The electronics case of a gas flow controller needs its front and both ends closed by one part that slides on from the front, after the boards are fitted. From the middle of the case's foot, a chassis 87.2 mm long has a front sill 17.3 mm forward, with M3 nuts 38.5 mm to each side and 9.5 mm up; a lid of the same length, open at its ends, tops out at 106 mm, and its 1.2 mm front lip hangs down to 93.5 mm with its inner face 17.3 mm forward and screw holes at ±36.5 mm, 99.2 mm up. At the inlet end a header's housing, 35 to 79 mm up and 0.7 to 9.5 mm behind the middle, sticks out to 46 mm above a power jack at 27 mm; at the outlet end sits a 9 mm grommet, 8 mm behind and 16 mm up, and the valve begins at 50 mm. Behind the header and around the grommet the chassis closes the ends itself, with flanges whose outer faces lie 43.6 mm from the middle; they reach forward to 10.1 mm behind the middle at the inlet and to 0.1 mm at the outlet. Cabinet air, -10 to 60 °C, handling loads only; 3,000 a year.

One sheet bent into a U closes three sides, without a seam at the front corners above the sill. It is 1.2 mm DC01, laser-cut, bent and painted against rust, and measures 90 x 37 mm outside.

The end walls rise to 106 mm and cover the lid's open ends. The front stops at 93.3 mm, 0.2 mm under the lid's lip. Above it, an ear is bent in from each end wall, one sheet thickness further back, so that it lies behind the lip. Each ear is 9.6 mm high, which leaves 4.8 mm above and below the centre of its clinch nut for the lid screw.

The header sticks out past the end wall, so a closed window could not pass over it. The openings therefore run out to the rear edge: one from 21.5 to 80 mm up for header and jack, and an 11 mm slot for the grommet.

Two countersunk holes at the foot take the screws into the sill.

For the front to seat there, both front corners are cut away from the foot to 15.2 mm up, 0.2 mm above the sill. The sill's square ends lie 43.6 mm out, and the bends' 0.8 mm inside radius begins at 43 mm; bends that ran down to the foot would hold the front 0.27 mm off. The cuts take out just the width of the bend, which leaves 1.5 mm of sheet beside each countersink. The sill closes them from behind, but for gaps of 0.2 mm above it and at its ends. They are laser-cut with the blank.

CAD program (OpenSCAD, mm):

```openscad
// Cover.

$fn = 96;

CASE_L = 90;
CASE_W = 37;
CASE_H = 106;
SHEET = 1.2;  // thickness
BEND_R = 0.8;
SEAM = 0.2;
CORNER = SHEET + BEND_R;
LID_LIP = 12.5;  // the lid lips' height
EAR_L = 14;  // the ears' length, from the end wall's outer face
FRONT_H = CASE_H - LID_LIP - SEAM;
WALL_H = CASE_H - CORNER;
CLINCH_D = 4.2;
CLINCH_EDGE = 4.8;
EAR_Z = WALL_H - 2 * CLINCH_EDGE;
EAR_RELIEF = 4;
LID_SCREWS = [for (x = [-36.5, 36.5]) [x, WALL_H - CLINCH_EDGE]];
COVER_SCREWS = [for (x = [-38.5, 38.5]) [x, 9.5]];
SILL_H = 15;  // the chassis's front sill
SINK_D = 6;
SINK_HOLE = 4.4;
GROMMET_Y = 8;
GROMMET_Z = 16;
GROMMET_SLOT = 11;
EPS = 0.01;
SOCKET_CUT = [[CASE_W / 2 + EPS, 21.5], [-2, 21.5], [-2, 33], [0.3, 33], [0.3, 80], [CASE_W / 2 + EPS, 80]];

inside = CASE_L / 2 - SHEET;  // inner face of the side wall

// Section of bent sheet: from x along the outer face y, round the corner, up the side to y = end.
module folded(x, y, end) {
    steps = $fn / 4;
    centre = [CASE_L / 2 - CORNER, y + CORNER];
    polygon(concat(
        [[x, y]],
        [for (i = [0 : steps]) let (a = -90 + 90 * i / steps) centre + CORNER * [cos(a), sin(a)]],
        [[CASE_L / 2, end], [inside, end]],
        [for (i = [0 : steps]) let (a = -90 * i / steps) centre + BEND_R * [cos(a), sin(a)]],
        [[x, y + SHEET]]
    ));
}

// Side wall that runs forward from the back edge.
module wall(width, height) {
    translate([inside, CASE_W / 2 - width, 0])
        cube([SHEET, width, height]);
}

module half() {
    linear_extrude(FRONT_H)
        folded(-EPS, -CASE_W / 2, CASE_W / 2);
    // the ear behind the lid's lip
    translate([0, 0, EAR_Z])
        linear_extrude(WALL_H - EAR_Z)
            folded(CASE_L / 2 - EAR_L, SHEET - CASE_W / 2, 0);
    wall(CASE_W - EAR_RELIEF, EAR_Z + EPS);
    translate([0, 0, EAR_Z])
        wall(CASE_W - SHEET - CORNER, CASE_H - EAR_Z);
}

// Puts a cutter on the front face, pointing into the case.
module on_front(p) {
    translate([p[0], -CASE_W / 2, p[1]])
        rotate([-90, 0, 0])
            children();
}

difference() {
    for (m = [0, 1])
        mirror([m, 0, 0])
            half();

    translate([-CASE_L, 0, 0])
        rotate([90, 0, 90])
            linear_extrude(CASE_L)
                polygon(SOCKET_CUT);

    rotate([90, 0, 90])
        linear_extrude(CASE_L)
            hull()
                for (y = [GROMMET_Y, CASE_W - GROMMET_Y])
                    translate([y, GROMMET_Z])
                        circle(d = GROMMET_SLOT);

    // the bends stop above the sill, whose square ends would meet their inside radius
    for (x = [-CASE_L / 2, CASE_L / 2])
        translate([x, -CASE_W / 2, 0])
            cube([2 * CORNER, 2 * CORNER, 2 * (SILL_H + SEAM)], center = true);

    for (p = LID_SCREWS)
        on_front(p)
            translate([0, 0, -EPS])
                cylinder(h = CASE_W, d = CLINCH_D);

    for (p = COVER_SCREWS)
        on_front(p)
            translate([0, 0, -EPS]) {
                cylinder(h = CASE_W, d = SINK_HOLE);
                cylinder(h = SINK_D / 2 + EPS, r1 = SINK_D / 2 + EPS, r2 = 0);
            }
}
```
